Two equal 400 W motors, 60 mm square with 50 mm pilots and M4 screws on 70 mm circles, drive a robot's wrist through a small oil-filled gear case, and this piece carries them and closes that case. With x = 0 on the joint with the case, x pointing into it, and y and z from the forearm's axis, the motors sit at (-65, 0) and (-3, 0) and have the same pinion, its teeth 18.5 to 30.5 mm ahead of the motor's face; the first meshes at x = -15.5 to -3.5 with a gear 42 mm across at (-90, 20), the second at x = 5.5 to 17.5 with a gear inside the case. Two screw heads in the case stand up to 1 mm out past the joint, at (-94, -20) and (-50, -4). Centre distances must hold when it is refitted, it has to pass an opening from z = -48 to 48 and stay inside y = -118, and a year's need is 1,200.

Two accurate motor seats and an oil-tight joint decide this piece. It is milled from a block of 6061-T6 to 34 x 144 x 92 mm, which needs no pattern and keeps the seats true to the joint face. The block is sawn 4 mm thicker, as the joint and the first motor's face must both be milled.

The motor faces are stepped. The first lies 34 mm behind the joint and the second 13 mm, so the same pinion reaches both gear planes.

A recess 44 mm across and 17.5 mm deep holds the first motor's gear, and two of 14 mm, 3 mm deep, clear the screw heads in the case. Each motor pilot has a seat for an O-ring, and the pinions pass through 30 mm bores.

Two 5 mm dowels place the holder on the case, one in a reamed hole and one in a slot, so the centre distances return after a repair. Eight M4 screws near the edge press the joint together on liquid gasket, which keeps the oil in and is not drawn; it is renewed at each refit. On the thicker side their heads are sunk to the level of the lower motor face, so one screw length serves all eight.

The part in FreeCAD (millimetres):

```python
"""Motor holder. The joint with the case, x = 0 in the brief, is at x = 683 here; y and z are the same."""

import math
import FreeCAD as App
import Part
from FreeCAD import Vector

CENTRE = (0, 0)


def polar(radius, angle, about=CENTRE):
    return about[0] + radius * math.cos(math.radians(angle)), about[1] + radius * math.sin(math.radians(angle))


def bolt_circle(count, d, about=CENTRE, start=0):
    return [polar(d / 2, start + k * 360 / count, about) for k in range(count)]


def bearing_to(a, b):
    return math.degrees(math.atan2(b[1] - a[1], b[0] - a[0]))


def both_sides(half):
    """Corners that are symmetric about the first axis."""
    return [(u, -v) for u, v in half] + half[::-1]


MOTOR_FLANGE, MOTOR_PILOT, MOTOR_CIRCLE = 7, 50, 70
SMALL_CORD, SQUEEZE = 2, 0.2  # O-rings of motors and pipes; share by which O-rings and gaskets are squeezed
MODULE = 1
WRIST_PINION, J5_GEAR, IDLER = 24, 40, 70  # teeth


def centres(a, b):
    return MODULE * (a + b) / 2


J5_SHAFT, J6_SHAFT = (-90, 20), (-94, -20)  # hypoid offsets
J5_MOTOR = (J5_SHAFT[0] + math.sqrt(centres(J5_GEAR, WRIST_PINION) ** 2 - J5_SHAFT[1] ** 2), 0)
J6_MOTOR = (-3, 0)
IDLER_AT = polar(centres(IDLER, WRIST_PINION), bearing_to(J6_SHAFT, J6_MOTOR)
                 + math.degrees(math.acos(math.dist(J6_SHAFT, J6_MOTOR) / 2 / centres(IDLER, WRIST_PINION))), J6_SHAFT)
J5_MOTOR_FACE, HOLDER_FLOOR, J6_MOTOR_FACE, CARRIER_BACK = 649, 665.5, 670, 683
CARRIER_HALF, CARRIER_OUTER, CARRIER_INNER = 46, -116, 28
PINION_ROOM = 30
DOWEL_SLIP, DOWEL_TRAVEL = 0.02, 0.6  # the piece that is set on two dowels has a hole and a slot: their width over the nominal size, and the slot's room each way
SCREW, PITCH, CLEARANCE, SPOT_FACE = 4, 0.7, 4.5, 8
MOTOR_SCREW_LENGTH = 14


def rod(spot, d, start, end, end_d=None):
    """A cylinder or cone between two levels."""
    base, axis = Vector(start, *spot), Vector(1, 0, 0)
    if end_d:
        return Part.makeCone(d / 2, end_d / 2, end - start, base, axis)
    return Part.makeCylinder(d / 2, end - start, base, axis)


def motor_taps(spot, face):
    depth = math.ceil(MOTOR_SCREW_LENGTH - MOTOR_FLANGE + 1.5 * PITCH)
    taps = []
    for screw in bolt_circle(4, MOTOR_CIRCLE, spot, 45):
        taps += [rod(screw, SCREW, face, face + depth),
                 rod(screw, SCREW - PITCH, face, face + depth + 2 * PITCH)]
    return taps


HOLDER_SCREWS = [*both_sides([(-110, 39.5), (-22, 39.5), (18, 39.5)]), (-64, 39.5), (-78, -39.5)]
HOLDER_DOWELS = [(0, -38), (-110, -3)]


def hole_and_slot(spots, d, top, floor):
    """The seats for a pair of dowels: a reamed hole places the piece, and a slot in line with it keeps it from turning."""
    half, depth = (d + DOWEL_SLIP) / 2, top - floor
    slot = Part.makeBox(depth, 2 * (half + DOWEL_TRAVEL), 2 * half, Vector(0, -half - DOWEL_TRAVEL, -half))
    corners = [e for e in slot.Edges if abs(e.CenterOfMass.x - depth / 2) < 0.01]
    slot = slot.makeFillet(d / 2 - 0.2, corners)
    slot.Placement = App.Placement(Vector(floor, *spots[1]), App.Rotation(Vector(1, 0, 0), bearing_to(*spots)))
    return [rod(spots[0], d + DOWEL_SLIP, floor, top), slot]


def ring_seat(spot, face):
    """The recess for the O-ring round a motor's pilot."""
    return rod(spot, MOTOR_PILOT + 2.7 * SMALL_CORD, face, face + (1 - SQUEEZE) * SMALL_CORD)


def motor_seat(spot, face):
    lead, ring_floor = 0.3, face + (1 - SQUEEZE) * SMALL_CORD
    return [
        ring_seat(spot, face),
        rod(spot, MOTOR_PILOT, face, face + 4),
        rod(spot, MOTOR_PILOT + 2 * lead, ring_floor, ring_floor + 2 * lead, MOTOR_PILOT - 2 * lead),
        rod(spot, PINION_ROOM, face, CARRIER_BACK + 0.5),
    ]


block = Part.makeBox(CARRIER_BACK - J5_MOTOR_FACE, CARRIER_INNER - CARRIER_OUTER, 2 * CARRIER_HALF,
                     Vector(J5_MOTOR_FACE, CARRIER_OUTER, -CARRIER_HALF))

# The J6 motor sits lower, on a step that runs out of the block on three sides
step = (J5_MOTOR[0] + J6_MOTOR[0]) / 2
holder = block.cut(Part.makeBox(J6_MOTOR_FACE - J5_MOTOR_FACE + 1, CARRIER_INNER + 12 - step, 116,
                                Vector(J5_MOTOR_FACE - 1, step, -58)))

cuts = [
    rod(J5_SHAFT, MODULE * (J5_GEAR + 2) + 2, HOLDER_FLOOR, CARRIER_BACK),
    *(rod(spot, 14, CARRIER_BACK - 3, CARRIER_BACK) for spot in (J6_SHAFT, IDLER_AT)),
    *hole_and_slot(HOLDER_DOWELS, 5, CARRIER_BACK, CARRIER_BACK - 7),
]
for spot, face in ((J5_MOTOR, J5_MOTOR_FACE), (J6_MOTOR, J6_MOTOR_FACE)):
    cuts += motor_seat(spot, face) + motor_taps(spot, face)
for spot in HOLDER_SCREWS:
    cuts.append(rod(spot, CLEARANCE, J6_MOTOR_FACE, CARRIER_BACK))
    if spot[0] < step:  # the other heads bear on the step
        cuts.append(rod(spot, SPOT_FACE, J5_MOTOR_FACE, J6_MOTOR_FACE))

for cut in cuts:
    holder = holder.cut(cut)

result = holder.removeSplitter()
Part.show(result)
```
